- This part carries 5 A from one relay blade to one screw terminal in a socket; 500,000 a year, air to 55 °C.
- Datum: socket middle, z up from the mounting face.
- Blade: 2.6 x 0.5, thin in x, at (−9.1, 6.6), entering from above to z 23.6. Hold it with 1 N or more; the push may reach 5.7 N.
- Cell round the blade: x −12.9 to −7.7, y 5 to 8.2, roof z 28.6; on x −13 to −11.4 it widens to y 8.7 below z 26.4. A post at x −10.2 to −8.7 ends at z 19.6.
- Way out: down through y 6.44 to 8.55 between z 17 and 12, then above a floor at z 4.6. From x −17 outward, y 8.65 to 12.35 is free.
- Terminal: M3 screw at (−29, 10.35), clamping face z 11.3, nut 5.5 square beneath. Lugs cover the nut's corners.
- Resistance of the whole path, joints included: 20 milliohms at most.

The blade needs a spring and the screw needs a conductor, and one strip of tinned phosphor bronze, 0.5 mm thick, does both without a joint. It is blanked in a progressive die and bent on a multi-slide, with inside radii of 1 mm.

Two leaves, 2 mm wide, rise from a heel that rests on the post. The free leaf flares at 35 degrees to catch the blade. It must be bent 1 degree past shut, so that it presses on the second leaf before the blade enters; the model shows the pair with a gap of 0.02 mm instead, and made so it would grip about a fifth less. I estimate 4 N of grip, still to be tested; with a friction of 0.17 on two faces that holds 1.4 N. Stress at the heel is 4 x 7.15 / 0.083 = about 340 MPa, below a yield near 500.

The second leaf turns over into the stem, which narrows to 2 mm for the lane and widens to 2.9 mm beyond it. Some 45 mm of strip at 1 mm² or more has 4 milliohms at most. The pad is 5.4 mm wide with a 3.2 mm hole, and its corners are cut off to clear the lugs.

The model, in FreeCAD:

```python
"""Conductor 1."""

import FreeCAD as App
import Part
from FreeCAD import Vector
from math import atan2, cos, degrees, radians, sin, tan

PITCH = 6.9
BAYS = [PITCH * (k - 1.5) for k in range(4)]
UPPER_X, UPPER_PAD, UPPER_BACK = 20.2, 22.4, 16.6
LOWER_X, LOWER_PAD, LOWER_BACK = 29, 11.3, 25
ROWS = [-9.1 + offset for offset in (0, 4.1, 10.4, 16.75)]
COLUMNS = [4.4 * (k - 1.5) for k in range(4)]
WALL = 1.2
PLAY = 0.1
FIT = 0.2
PLATE_Z = 12
PLATE_TOP = PLATE_Z + WALL
CELL_Z = (17.2, 28.6)
CROSS_X = (-14.8, -7.6)
FENCE_X = (-17, 3)
STRIP, BEND_R, FLAT = 0.5, 1, 0.52
LEAF_W, LEAF_H, LEAF_LEANS, FLARE, FLARE_L = 2, 8.4, (6, 19), 35, 1
LEAF_GAP = 0.02
KNEE_Z, KNEE = 22, 8  # below its knee a stem leans in under the contact
LINK_W, PAD_W, PAD_HOLE, PAD_END = 2.9, 5.4, 3.2, 2.7
PAD_SIDE = PAD_END - (PAD_W - LINK_W) / 2  # a pad's corners are cut off for the lugs that hold its nut down
UPPER_RISER, LOWER_RISER = UPPER_BACK - 0.5, LOWER_BACK - 0.5
UPPER_RUN, LOWER_RUN = PLATE_TOP + STRIP / 2, 8
MID_R = BEND_R + STRIP / 2
CROWN_Z = CELL_Z[1] - PLAY - STRIP / 2
HEEL_Z = CROWN_Z - LEAF_H
TERMINALS = {  # row, column, end, bay
    1: (0, 3, -1, 3), 2: (0, 2, -1, 2), 3: (0, 1, -1, 1), 4: (0, 0, 1, 0),
    5: (1, 3, -1, 3), 6: (1, 2, -1, 2), 7: (1, 1, -1, 1), 8: (1, 0, -1, 0),
    9: (2, 3, 1, 3), 10: (2, 2, 1, 2), 11: (2, 1, 1, 1), 12: (2, 0, 1, 0),
    13: (3, 3, 1, 2), 14: (3, 0, 1, 1)}
UPPER = range(5, 13)
INNER, OUTER, COIL, BESIDE_COIL = (BAYS[2], LINK_W), (BAYS[3], LINK_W), (COLUMNS[3], LEAF_W), (3.2, 2.4)  # lanes: offset and width
CROSSING = (1.5, 1.9), (4.5, 2), (7.5, 2), (10.65, 2.2)  # of conductors 2, 6, 1 and 5, between the walls
FIRST_STEM = {KNEE_Z: (7.1, 2.8), CELL_Z[0]: CROSSING[2], PLATE_Z: CROSSING[2], LOWER_RUN: (9, LINK_W)}
INNER_STEM = {KNEE_Z: (COLUMNS[2], 2.8), CELL_Z[0]: (2.1, 2.6)}
OUTER_STEM = {KNEE_Z: (7.7, LINK_W), CELL_Z[0]: (10, LINK_W), UPPER_RUN: OUTER}
LANES = {  # a blank's lanes down its stem, by z, and along its level run, by x; a pair is one blank, either way up
    (1,): (FIRST_STEM, {FENCE_X[0]: OUTER, -LOWER_RISER: OUTER}),
    (2, 3): ({KNEE_Z: (2.1, 2.8), CELL_Z[0]: (1.55, 1.9), LOWER_RUN: CROSSING[0]},
             {CROSS_X[0]: CROSSING[0], -16.5: (2.3, LINK_W), -18.5: INNER, -LOWER_RISER: INNER}),
    (4,): (FIRST_STEM, {ROWS[1]: OUTER, LOWER_RISER: OUTER}),
    (5, 8): (OUTER_STEM, {CROSS_X[1] + 2 * FIT: CROSSING[3], -UPPER_RISER: CROSSING[3]}),
    (6, 7): ({**INNER_STEM, UPPER_RUN: (4.3, 2.6)}, {CROSS_X[1] + 2 * FIT: CROSSING[1], -UPPER_RISER: CROSSING[1]}),
    (9, 12): (OUTER_STEM, {UPPER_RISER: OUTER}),
    (10, 11): ({**INNER_STEM, UPPER_RUN: BESIDE_COIL}, {UPPER_RISER: BESIDE_COIL}),
    (13, 14): ({KNEE_Z: COIL, LOWER_RUN: COIL}, {18: (BAYS[2], LEAF_W), LOWER_RISER: (BAYS[2], LEAF_W)})}


def stem_side(row):
    return 1 if row else -1


def screw_place(n):
    """Where the screw of terminal n meets the top of its pad."""
    _, _, end, bay = TERMINALS[n]
    return Vector(end * UPPER_X, BAYS[bay], UPPER_PAD) if n in UPPER else Vector(end * LOWER_X, BAYS[bay], LOWER_PAD)


def setback(turn):
    """From the corner of two straights to where their bend begins."""
    return MID_R * tan(radians(abs(turn)) / 2)


def contact():
    """Corners (u, z) of the contact: a flared leaf, a heel, and a second leaf that turns over into the stem."""
    free, fast = LEAF_LEANS
    jaw = (LEAF_GAP + STRIP) / 2 + MID_R
    free_u, fast_u, stem_u = setback(90 + free) - jaw, jaw - setback(90 + fast), jaw + FLAT + MID_R
    back = setback(90 + free) - setback(FLARE + free)
    flare_u, flare_z = free_u - back * sin(radians(free)), CROWN_Z - back * cos(radians(free))
    return [(flare_u - FLARE_L * sin(radians(FLARE)), flare_z + FLARE_L * cos(radians(FLARE))), (flare_u, flare_z),
            (free_u - LEAF_H * tan(radians(free)), HEEL_Z), (fast_u + LEAF_H * tan(radians(fast)), HEEL_Z), (fast_u, CROWN_Z), (stem_u, CROWN_Z)]


def route(n):
    """Corners and changes of width along conductor n, from the free leaf's tip to the pad's end: x, z, y, width."""
    row, column, end, _ = TERMINALS[n]
    x, y, way, screw = ROWS[row], COLUMNS[column], stem_side(row), screw_place(n)
    stem, run = next(LANES[pair] for pair in LANES if n in pair)
    side, level, pad = y / abs(y), min(stem), screw.z - STRIP / 2
    points = [(x + way * u, z, y, LEAF_W) for u, z in contact()]
    knee = points[-1][0]
    points += [(knee - way * (KNEE_Z - z) * tan(radians(KNEE)), z, side * offset, width) for z, (offset, width) in stem.items()]
    points += [(along, level, side * offset, width) for along, (offset, width) in run.items()]
    points += [(points[-1][0], pad, screw.y, LINK_W)]
    return points + [(screw.x + end * u, pad, screw.y, w) for u, w in ((-PAD_END, LINK_W), (-PAD_SIDE, PAD_W), (PAD_SIDE, PAD_W), (PAD_END, LINK_W))]


def sections(n):
    """The strip's section at both ends of each straight: middle, heading, width, and the bend about +y that starts there."""
    points = route(n)
    ways = [Vector(b[0] - a[0], 0, b[1] - a[1]).normalize() for a, b in zip(points, points[1:])]
    for (x, z, y, width), before, after in zip(points, ways[:1] + ways, ways + ways[-1:]):
        turn = round(degrees(atan2(before.cross(after).y, before.dot(after))), 3)
        yield Vector(x, y, z) - before * setback(turn), before, width, turn
        if turn:
            yield Vector(x, y, z) + after * setback(turn), after, width, 0


def polygon_face(corners):
    return Part.Face(Part.makePolygon(corners + corners[:1]))


n = 1

pieces = []
ends = list(sections(n))
for (start, way, width, turn), (stop, _, next_width, _) in zip(ends, ends[1:]):
    half = Vector(0, width / 2, 0)
    thickness = way.cross(Vector(0, 1, 0)) * STRIP
    low = start - thickness / 2
    if turn:
        about = Vector(0, 1 if turn > 0 else -1, 0)
        section = polygon_face([low - half, low + half, low + half + thickness, low - half + thickness])
        pieces.append(section.revolve(start + about.cross(way) * MID_R, about, abs(turn)))
    else:
        next_half = Vector(0, next_width / 2, 0)
        next_low = stop - thickness / 2
        outline = polygon_face([low - half, next_low - next_half, next_low + next_half, low + half])
        pieces.append(outline.extrude(thickness))

conductor = pieces[0].multiFuse(pieces[1:]).removeSplitter()
conductor = conductor.cut(Part.makeCylinder(PAD_HOLE / 2, STRIP, screw_place(n), Vector(0, 0, -1)))

result = conductor
Part.show(result)
```
